Design the right rear post that holds up the roof of a glazed prize machine. The origin is at the centre of its foot: x right, y to the rear, z up.

It's welded to a deck plate at z 0 and carries a 3 mm closing plate under the roof, whose underside is at z 851.8. It may fill x -23 to 20.4 and y -41.5 to 40; a thin back panel is welded to its rear face at y 40.

A glass bead is held to the front face by 3.5 mm tapping screws at x -9.4, z 62, 397 and 732. A mirror bead is held to the left face by the same screws at y -23.8, z 86, 397 and 708.

A 9 mm cable loom with a finished 35 x 13 mm plug comes up through the deck plate and must leave forward at z 818. The roof hangs forward and puts 48 N m on the post. Indoors, in view, 500 a year.

A closed section suits both jobs: it's stiff in bending and hides the loom. I take S235 box section, 40 x 80 x 1.2 mm, with the 80 mm side front to back, where the roof's moment acts. Sawn to 848.8 mm, it leaves room for the closing plate.

The moment is the same all the way up, so the weakest place is the loom's exit. There a 24 x 48 mm slot with round ends takes 24 mm out of the front wall. The section modulus falls to about 4,300 mm³, and 48,000 / 4,300 = 11 MPa.

The slot stands upright, centred at z 818, and passes the plug with a grommet fitted. Its upper end stays 6.8 mm below the post's end. At the foot the loom enters through the open section.

The six bead holes are 2.7 mm, pilots for the tapping screws, each through one wall only. The post is powder coated with the welded cabinet.

The model, in CadQuery:

```python
"""Right post."""

import cadquery as cq

T = 1.2
HEAVY = 3.0
PILOT = 2.7
X, Y = 360, 390  # half width and half depth
XI, YI = X - T, Y - T
DECK_Z = 875
ROOF_TOP = 1728
CEILING = ROOF_TOP - T
POST_W, POST_D, POST_WALL, POST_PLAY, BACK_T = 40, 80, 1.2, 0.4, 0.6
POST_X, BACK_Y = XI - POST_PLAY - POST_W / 2, YI - POST_PLAY - BACK_T
POST_MID = BACK_Y - POST_D / 2
POST_H = CEILING - HEAVY - DECK_Z
LOOM_SLOT, LOOM_Z = (24, 48), 1693  # with its grommet it passes the finished loom's 16-way plug, 35 x 13
BEAD_Z = 1272
PANE_SCREWS, MIRROR_SCREWS = [(329, z) for z in (-335, 0, 335)], [(324, z) for z in (-311, 0, 311)]


def moved(spots, du, dv):
    return [(u + du, v + dv) for u, v in spots]


def box_tube(w, d, wall, length):
    bore = (
        cq.Workplane("XY")
        .rect(w - 2 * wall, d - 2 * wall)
        .extrude(length)
        .edges("|Z")
        .fillet(wall)
    )
    return cq.Workplane("XY").rect(w, d).extrude(length).edges("|Z").fillet(2 * wall).cut(bore)


pane_holes = (
    cq.Workplane("XZ")
    .pushPoints(moved(PANE_SCREWS, -POST_X, BEAD_Z - DECK_Z))
    .circle(PILOT / 2)
    .extrude(POST_D)
)
mirror_holes = (
    cq.Workplane("YZ")
    .pushPoints(moved(MIRROR_SCREWS, -POST_MID, BEAD_Z - DECK_Z))
    .circle(PILOT / 2)
    .extrude(-POST_W)
)
loom_window = (
    cq.Workplane("XZ")
    .center(0, LOOM_Z - DECK_Z)
    .slot2D(LOOM_SLOT[1], LOOM_SLOT[0], 90)
    .extrude(POST_D)
)

result = (
    box_tube(POST_W, POST_D, POST_WALL, POST_H)
    .cut(pane_holes)
    .cut(mirror_holes)
    .cut(loom_window)
)
```
